This part holds the left lens of metal sunglasses, as seen from the front (the wearer's right), and carries load from the temple to the brow. An optician must be able to open it to change the lens.

The lens is 1.8 mm thick with a 120 degree bevel, its tip blunted to 0.2 mm. The bevel lies on a sphere of 87.1 mm radius. Laid flat about the lens centre, x toward the temple, its sharp outline has these corners (x/y/radius, mm): 26.2/18.1/7.2, 14.8/20.6/49, -27.8/21.1/7.2, -26.9/7.3/59, -25.4/-2.0/22, -11.5/-20.5/17.7, 10.7/-20.9/59, 24.7/-19.1/10.7, 27.6/-1.7/69.

Two screwed closing blocks meet face to face on the temple side at y = 7.3, with the end piece just above. A nose-pad arm joins at y = -0.5, and the brow bar at the upper nose corner. Up to 140 N·mm passes from end piece to bar. Show little metal from the front. Our bender takes only plain wire. 3,000 a year.

The lens must be held all round yet come out, so the rim is one loop of wire, split at y = 7.3 where the closing blocks meet. The wire's ends stop 0.05 mm apart, so the blocks touch first and the screw tightens on metal.

The section is 1.3 mm across the face and 2.6 mm deep. The depth gives stiffness that hardly shows from the front. A 120 degree V, 0.5 mm deep, matches the bevel and leaves a 0.8 mm wall behind it. The groove's mouth is 1.7 mm wide, so about 0.4 mm of metal stands on each side of it.

Grade 2 titanium bends cold, welds to its neighbours and resists sweat. Plain flat wire is bent first, and the groove is milled afterwards, because the bender takes no grooved stock. The path is made of tangent arcs on the lens's sphere, with its tightest corners about 8 mm, six times the wire's width. The wire's four corners are rounded by 0.2 mm. Stress under the temple load is still to be tested.

The model, in CadQuery:

```python
"""Rim left, as seen from the front. The origin is the lens centre, y is up and z points forward.

The right rim is drawn first, with x toward the temple, and then mirrored: the finished rim has its temple side at -x.
"""

import math
import cadquery as cq

LENS_R, LENS_T = 88, 1.8  # front radius and thickness
MID_R = LENS_R - LENS_T / 2  # the sphere on which bevel and groove lie
BEVEL = 120
RIM_FACE, RIM_EDGE = 1.3, 0.2
RIM_DEPTH = 2.6
RIM_WALL = 0.8  # behind a V groove 0.5 deep, which is milled in the formed rim instead of rolled into the wire
SPLIT_Y = 7.3  # the rim opens at the end piece's lower edge, which leaves the lower block free
SPLIT_GAP = 0.05  # between the wire's ends, so that the closing blocks meet first
RIM_CORNERS = [(26.9, 18.7, 8), (14.9, 21.4, 50), (-28.7, 21.9, 8), (-27.7, 7.2, 60), (-26.2, -2.3, 23),
               (-11.9, -21.3, 18.5), (10.7, -21.7, 60), (25.4, -19.8, 11.5), (28.4, -1.7, 70)]
SPHERE_CENTRE = cq.Vector(0, 0, -MID_R)


def on_sphere(p):
    """Wraps a flat point onto the lens's sphere, so that tangent arcs stay tangent arcs."""
    k = 1 / (1 + (p.Length / (2 * MID_R)) ** 2)
    return cq.Vector(k * p.x, k * p.y, 2 * MID_R * (k - 1))


def rim_path(gap):
    """The arcs of the rim's outer edge, from above the split round to below it."""
    points, radii = [cq.Vector(x, y, 0) for x, y, _ in RIM_CORNERS], [r for *_, r in RIM_CORNERS]
    side = (points[0] - points[-1]).normalized()
    split = points[-1] + side * ((SPLIT_Y - points[-1].y) / side.y)
    end = split - side * gap
    flat, start = [], split  # start, middle and end of each line and corner arc
    for before, p, after, r in zip([split, *points], points, [*points[1:], end], radii):
        u, v = (before - p).normalized(), (after - p).normalized()
        half = u.getAngle(v) / 2
        reach = r / math.tan(half)
        first, last = p + u * reach, p + v * reach
        middle = p + (u + v).normalized() * (r / math.sin(half) - r)
        flat += [(start, (start + first) * 0.5, first), (first, middle, last)]
        start = last
    flat.append((start, (start + end) * 0.5, end))
    return [cq.Edge.makeThreePointArc(*(on_sphere(p) for p in arc)) for arc in flat]


def rim_station(arc, t=0):
    """Across the rim wire: x outward, y toward the wearer, z along the wire."""
    point, along = arc.positionAt(t), arc.tangentAt(t)
    return cq.Plane(origin=point, xDir=along.cross(point - SPHERE_CENTRE), normal=along)


def flank(side, along):
    """Across the rim wire: a point so far from the groove's root on its front (-1) or rear (1) flank."""
    angle = math.radians(BEVEL / 2)
    return (-RIM_WALL - along * math.cos(angle), side * along * math.sin(angle))


def make_rim_right():
    path = rim_path(SPLIT_GAP)
    section = (
        cq.Sketch()
        .push([(-RIM_FACE / 2, 0)])
        .rect(RIM_FACE, RIM_DEPTH)
        .reset()
        .vertices()
        .fillet(RIM_EDGE)
        .reset()
        .polygon([flank(1, 0), flank(1, RIM_DEPTH), flank(-1, RIM_DEPTH), flank(1, 0)], mode="s")
    )
    return (
        cq.Workplane(rim_station(path[0]))
        .placeSketch(section)
        .sweep(cq.Wire.assembleEdges(path), isFrenet=True, transition="transformed")
    )


result = make_rim_right().mirror("YZ")
```
